This is the cylindrical wall of a portable compressor's air tank. Positions run along the tank's axis from the rim of the front end cap.

- Two domed caps slip over the outside, with rims at 0 and 462 mm. Each stops the wall 10 mm inside its rim, where its skirt is 240 mm across inside.
- Three steel port bosses are welded on. Their spigots are 13.8 mm across at 81 mm, on top; 24.8 mm at 90 mm, 40 degrees down from the top on the left, seen from the front; and 17.8 mm at 240 mm, on the lowest line. Legs, pump brackets, a side plate and a handle are also welded to the outside.
- The caps add 2.2 L each. The tank must hold at least 24 L.
- The safety valve opens at 9.5 bar. Condensed water lies inside.
- 20,000 a year.

The caps fix the outside at 240 mm and the length at 462 + 2 x 10 = 482 mm. What remains is the wall.

I use 2.5 mm mild steel P235S, which welds readily to caps and bosses. At 9.5 bar the hoop stress is 0.95 x 118.75 / 2.5 = 45 MPa. Even three times that at the edge of a port hole is 135 MPa, below the 235 MPa yield. The wall holds 20.9 L, so the tank comes to 25.3 L.

The holes are punched in the flat blank, which is then rolled and welded along one seam. They are 14, 25 and 18 mm, which gives each spigot 0.1 mm a side, so the bosses locate themselves for welding. The long seam is dressed flush where the caps lap it, or they would not slide on. The outside is powder-coated after welding.

The part in CadQuery (millimetres):

```python
"""Shell."""

from math import cos, radians, sin
import cadquery as cq

TANK_R = 120
TANK_T = 2.5
SEAMS = 462
LAP = 10
STANDPIPE_X = 81
INLET_X = 90
INLET_TILT = -40
DRAIN_X = 240
SPIGOTS = {"standpipe": 14, "inlet": 25, "drain": 18}


def polar(r, angle):
    return r * cos(radians(angle)), r * sin(radians(angle))


def radial(x, angle):
    """A plane on the x axis whose normal is turned by angle from +y toward +z."""
    return cq.Plane(origin=(x, 0, 0), xDir=(1, 0, 0), normal=(0, *polar(1, angle)))


PORTS = {"standpipe": radial(STANDPIPE_X, 90), "inlet": radial(INLET_X, 90 + INLET_TILT), "drain": radial(DRAIN_X, 270)}

shell = (
    cq.Workplane("YZ", origin=(-LAP, 0, 0))
    .circle(TANK_R)
    .circle(TANK_R - TANK_T)
    .extrude(SEAMS + 2 * LAP)
)
for name, plane in PORTS.items():
    port = cq.Workplane(plane).workplane(offset=TANK_R - 10).circle(SPIGOTS[name] / 2).extrude(11)
    shell = shell.cut(port)

result = shell
```
